A switch box stands over an actuator's shaft on a bridge, and one of these feet ties each side of the bridge to the actuator. The datum is the shaft's axis on the actuator's flat top. Two M5 threads lie 40 mm out from the axis, 15 mm to either side. The bridge's leg is upright, with its outer face 28.7 mm from the axis, and has M5 nuts 16.5 mm to either side, nominally 19 mm up. At that height the tongue of the box's shaft reaches 3.7 mm into the 4 mm deep slot in the top of the actuator's shaft, and the box's underside passes over one of the feet 30.5 mm up. The box's height must be adjustable by a few millimetres when it is fitted. Box and bridge weigh under 1 kg, but get knocked and hosed down. 6,000 feet are needed a year.

Under 1 kg rests on two feet, so stiffness against knocks counts more than strength. An angle of 2.28 mm DC01 sheet does it: laser cut, bent once and painted. A press tool is not needed for a blank with four holes.

The foot is 50 mm wide. Its upright lies against the bridge's leg and rises 29 mm; its base runs out to 49 mm, 9 mm past the bolts' centres.

The upright has two slots, 5.5 mm wide, whose centres run from 15.5 to 21.5 mm up. From the nominal 19 mm the slots let the screws sit 2.5 mm higher or 3.5 mm lower. The box cannot follow them down: after 0.3 mm its tongue meets the floor of the shaft's slot, and after 1.5 mm its underside would meet the upright. Its height therefore adjusts by 2.8 mm, nearly all of it upward, with the tongue still 1.2 mm deep at the highest setting. Slots 1.5 mm lower would leave only 1.3 mm, not a few.

The inner bend radius is 2 mm. The base holes start 4.2 mm beyond the bend and the slots 8.5 mm above it, so bending does not pull them out of shape. The free corners are rounded to 2 mm.

CAD program (build123d, mm):

```python
"""Bracket foot."""

from math import radians, tan
from build123d import *

UP = (0, 0, 1)
SIDES = (-1, 1)
CORNERS = [(a, b) for a in SIDES for b in SIDES]
FOOT = (Align.CENTER, Align.CENTER, Align.MIN)
CUT = Mode.SUBTRACT
TOP_HOLES = [(15 * a, 40 * b) for a, b in CORNERS]
SHEET = 2.28
BEND_R = 2
BRACKET_W = 50
BRACKET_Y = 31
FOOT_END = 49
FOOT_H = 29
CLAMP_X = 16.5
CLAMP_Z = 19
CLAMP_SLOT = 6
M5_CLEAR = 5.5
CLAMP_SLOTS = [(s * CLAMP_X, CLAMP_Z - CLAMP_SLOT / 2 + 2.5) for s in SIDES]  # the box can rise 2.5, but sink only 0.3


def rod(d, length, places=((0, 0, 0),), way=UP, mode=Mode.ADD, draft=0):
    with Locations(*[Plane(p, z_dir=way) for p in places]):
        if draft:
            Cone(d / 2, d / 2 - length * tan(radians(draft)), length, align=FOOT, mode=mode)
        else:
            Cylinder(d / 2, length, align=FOOT, mode=mode)


def rounded(points):
    """A polygon; a third number rounds that corner."""
    with BuildSketch() as sketch:
        with BuildLine():
            Polyline([p[:2] for p in points], close=True)
        make_face()
        for p in points:
            if p[2:]:
                fillet(sketch.vertices().sort_by_distance((*p[:2], 0))[0], p[2])
    return sketch.sketch


inner = BRACKET_Y - SHEET
with BuildPart() as part:
    with BuildSketch(Plane.YZ):
        add(rounded([(inner, 0, BEND_R + SHEET), (FOOT_END, 0), (FOOT_END, SHEET), (BRACKET_Y, SHEET, BEND_R), (BRACKET_Y, FOOT_H), (inner, FOOT_H)]))
    extrude(amount=BRACKET_W / 2, both=True)
    fillet(part.edges().filter_by(Axis.Y).group_by(Axis.Z)[-1] + part.edges().filter_by(Axis.Z).group_by(Axis.Y)[-1], BEND_R)
    rod(M5_CLEAR, SHEET, [(x, y, 0) for x, y in TOP_HOLES if y > 0], mode=CUT)
    with BuildSketch(Plane.XZ):
        with Locations(*CLAMP_SLOTS):
            SlotCenterToCenter(CLAMP_SLOT, M5_CLEAR, rotation=90)
    extrude(amount=-BRACKET_Y, mode=CUT)

result = part.part
```
